On each side of a pan-tilt camera a removable cover closes a flat cheek, behind which lie a belt drive or cables. The joint between cover and cheek must keep rain out.

Heights are from the camera's base plane:

- The cover's outline on the cheek is 85.4 mm wide. Its foot is at −1.4 mm, its sides are straight up to 126 mm, and an arch closes it at 160 mm.
- Its rim is only 2.6 to 4 mm wide.
- Four bosses hold it 2 mm off the cheek. They are 11 mm across, 28 mm either side of the middle, at heights of 40 and 120 mm.
- Nothing may show outside the outline.
- The screws bite in plastic, so the seal must be soft.
- The cover comes off for service. IP65; −10 to +35 °C; 200 a year.

The bosses fix the gap at 2 mm, so the seal needs to be soft and a little thicker. Closed-cell EPDM foam, 3 mm thick, is squeezed by a third. That closes the joint with little force on the plastic threads, and the foam stands weather.

The gasket is one closed loop, so there is no joint to leak. Its outer edge follows the cover's outline. The band is 4 mm wide at the foot, about 5.4 at the top of the arch and 6.4 along the sides. It is wider than the cover's rim there, so a slightly misplaced gasket still seals. Inside, it clears the bosses by nearly 3 mm.

A self-adhesive back holds it to the cheek when the cover comes off. Laser cutting from sheet needs no tool at 200 a year.

CAD program (OpenSCAD, mm):

```openscad
// Cheek gasket. It follows the rim of the cheek cover. It lies flat here, with the height from the camera's base plane along the Y axis; in the sums below, y runs across the cheek.

$fn = 96;

SEAM_GAP = 2;
GASKET = 3;
GASKET_WIDTH = 4;
YOKE_R = 65;
YOKE_HEIGHT = 170;
YOKE_DOME = 44;
CHEEK_OUT = 47;
CHEEK_FOOT = -1.4;  // cover and gasket reach below the camera's base plane, and what runs down them drips off there

x = CHEEK_OUT + SEAM_GAP;
knee = YOKE_HEIGHT - YOKE_DOME;

// Points of the arc from a through b to c, without c itself.
function three_point_arc(a, b, c, steps = $fn / 6) =
    let (
        u = b - a,
        w = c - a,
        centre = a + [w.y * (u * u) - u.y * (w * w), u.x * (w * w) - w.x * (u * u)] / (2 * cross(u, w)),
        sweep = 2 * atan2(cross(u, c - b), u * (c - b)),
        r = a - centre
    )
    [for (i = [0 : steps - 1])
        let (t = sweep * i / steps)
        centre + [r.x * cos(t) - r.y * sin(t), r.x * sin(t) + r.y * cos(t)]];

function rise(y, inset) =
    sqrt(abs(pow(YOKE_DOME - inset, 2) - pow(norm([x, y]) - YOKE_R + YOKE_DOME, 2)));

module outline(inset) {
    half = sqrt(pow(YOKE_R - inset, 2) - pow(x, 2));
    arch = [for (k = [0 : 12])
        let (y = half * cos(15 * k))
        [y, knee + rise(y, inset)]];
    polygon([
        [-half, CHEEK_FOOT + inset],
        [half, CHEEK_FOOT + inset],
        for (k = [0 : 2 : 10]) each three_point_arc(arch[k], arch[k + 1], arch[k + 2]),
        arch[12]
    ]);
}

linear_extrude(GASKET)
    difference() {
        outline(0);
        outline(GASKET_WIDTH);
    }
```
